Needed: the pivot shaft on which the neck and head of an animatronic dinosaur nod.

- It turns in two pillow blocks of 30 mm bore, centres 330 mm apart. Each inner ring reaches 15.9 mm inward and 22.2 mm outward from its centre, and grips the shaft with set screws in the outer collar.
- The neck hangs on two 8 mm steel plates, from 20 to 28 mm each side of the middle. Their holes will follow the shaft, and the shaft must not turn in them.
- The shaft keeps the neck from drifting sideways.
- Motion: ±11°, about eight times a minute.
- Load: up to 4 kN across the shaft, possibly all through one plate. In normal running each nod changes it by about 1.5 kN.
- Outdoor air under a covering. 30 a year.

The plates are best welded on, which stops them turning without keys. S355 bar welds well and is strong enough.

The body is 35 mm in diameter and 298.2 mm long, so its shoulders meet the inner faces of both bearing rings. That locates the neck sideways without collars. The journals are 29.98 mm, a sliding fit in the bores, and end just under 2 mm beyond the rings. Overall length is 378 mm, with 1 mm chamfers to lead into the bearings.

With 4 kN at one plate, the moment is 4 × 189 × 141 / 330 = 323 N m. On 35 mm that gives 77 MPa, under a quarter of S355's yield. The plates' welds sit at that spot, so fatigue counts too: the 1.5 kN change in each nod makes 77 × 1.5 / 4 = 29 MPa, and the toe of a fillet weld bears a range of about 50 MPa without end.

All of it is plain turning: one body and two equal journals, symmetrical, so it can't be fitted the wrong way round.

CAD program (build123d, mm):

```python
"""Neck shaft."""

import math
from collections import namedtuple
from build123d import *

NECK = Vector(0, -1600, 2030)
X = Vector(1, 0, 0)
Y = Vector(0, 1, 0)
SIDES = (1, -1)


def spot(origin, z, x=None):
    return Plane(Vector(origin), x_dir=x, z_dir=z).location


Unit = namedtuple("Unit", "bore height length centres width foot housing ring inward outward bolt flanged", defaults=(False,))
UCP206 = Unit(30, 42.9, 165, 121, 48, 17, 82, 41, 15.9, 22.2, 14)


class Bearings:
    """The two bearings of an axis, collars outward, bolted through seats of a thickness."""

    def __init__(self, unit, middle, axis, apart, base, seat):
        self.unit, self.apart, self.shaft = unit, apart, spot(middle, axis)
        self.places = [spot(middle + axis * (s * apart / 2), axis * s, (axis * s).cross(base)) for s in SIDES]
        foot = Pos(0, 0, -unit.height) if unit.flanged else Pos(0, -unit.height, 0) * Rot(-90, 0, 0)
        feet = [p * foot * Pos(s * unit.centres / 2, 0, 0) for p in self.places for s in SIDES]
        self.bolts = [p * Pos(0, 0, unit.foot) * Rot(0, 0, 30) for p in feet]
        self.nuts = [p * Pos(0, 0, -seat) * Rot(180, 0, 0) for p in feet]
        self.set_screws = [p * spot((0, unit.bore / 2 + 6, unit.outward - 4.5), Y) for p in self.places]


NECK_BEARINGS = Bearings(UCP206, NECK, X, 330, Y, 10)


def shaft_sizes(bearings):
    """Diameter and half length of the body, then of the journals. The shoulders meet the bearings' inner rings."""
    unit = bearings.unit
    return unit.bore + 5, bearings.apart / 2 - unit.inward, unit.bore - 0.02, math.ceil(bearings.apart / 2 + unit.outward + 1)


bearings = NECK_BEARINGS

body, shoulder, journal, end = shaft_sizes(bearings)
with BuildPart() as shaft:
    Cylinder(journal / 2, 2 * end)
    chamfer(shaft.edges().filter_by(GeomType.CIRCLE), 1)
    Cylinder(body / 2, 2 * shoulder)

result = shaft.part
```
